Each pole of our seam welder needs a piece that joins the supply cable to the lead going to the roller. Two poles, so 60 a year. It carries 150 A rms and pulses of 2.4 kA from a 4 V supply, so every millivolt counts.

It lies in an insulating recess 46 mm wide and 52 mm high. From the middle of the recess floor:

- M5 threads in the floor, 15 mm above and below. The screw heads are 8.5 mm across.
- Pockets for M8 nuts, 12 mm left and right. The nuts must pull against this piece.
- Two tinned cable lugs on those M8 screws, one leaving upward, one downward. Their palms are 14 mm wide.
- The cables' axes are held 11.5 mm above the floor; a lug's axis is 6.5 mm above its seat.

Customers may undo the supply lug often. The surroundings are room air; dry nitrogen is blown only at the rollers.

With only 4 V to spend, the choice is plain copper, ETP grade, cut flat from 5 mm sheet. The thickness follows from the cables: 11.5 - 6.5 = 5 mm puts the lugs level with their grooves, so they aren't bent when tightened.

The plate is 44 x 42 mm with 3 mm corners, which leaves 1 mm at each side of the recess. Current crosses between two 9 mm holes 24 mm apart. The narrowest section lies between them, at the two 5.5 mm fixing holes: (42 - 11) × 5 = 155 mm². That is about 1 A/mm² at 150 A. A 2.4 kA pulse loses roughly 2,400 × 0.0172 × 0.024 / 155 = 6 mV.

The fixing screws sit on the centre line between the lugs, where their heads clear the palms by 0.75 mm.

All holes are plain. The M8 threads are in loose steel nuts, so a worn thread costs a nut and not the terminal. Tin plating keeps the contact faces from tarnishing and matches the lugs.

The part in FreeCAD (millimetres):

```python
"""Weld terminal."""

import FreeCAD as App
import Part
from FreeCAD import Vector

TERMINAL_W = 44
TERMINAL_H = 42
TERMINAL_T = 5
TERMINAL_LUGS = 24
TERMINAL_BOLTS = 30
CLEAR = {3: 3.4, 4: 4.5, 5: 5.5, 6: 6.6, 8: 9}
Z = Vector(0, 0, 1)

TERMINAL_HOLES = [(0, k * TERMINAL_BOLTS / 2) for k in (-1, 1)]


def slab(w, d, h, r):
    """A rectangle round the origin, extruded upward."""
    box = Part.makeBox(w, d, h, Vector(-w / 2, -d / 2, 0))
    corners = [
        e for e in box.Edges
        if e.BoundBox.ZLength > h / 2
    ]
    return box.makeFillet(r, corners)


def drill(shape, places, d, deep):
    holes = [Part.makeCylinder(d / 2, deep, Vector(x, y, 0), Z) for x, y in places]
    return shape.cut(holes)


bar = slab(TERMINAL_W, TERMINAL_H, TERMINAL_T, r=3)
bar = drill(bar, [(k * TERMINAL_LUGS / 2, 0) for k in (-1, 1)], CLEAR[8], TERMINAL_T)
bar = drill(bar, TERMINAL_HOLES, CLEAR[5], TERMINAL_T)

result = bar
Part.show(result)
```
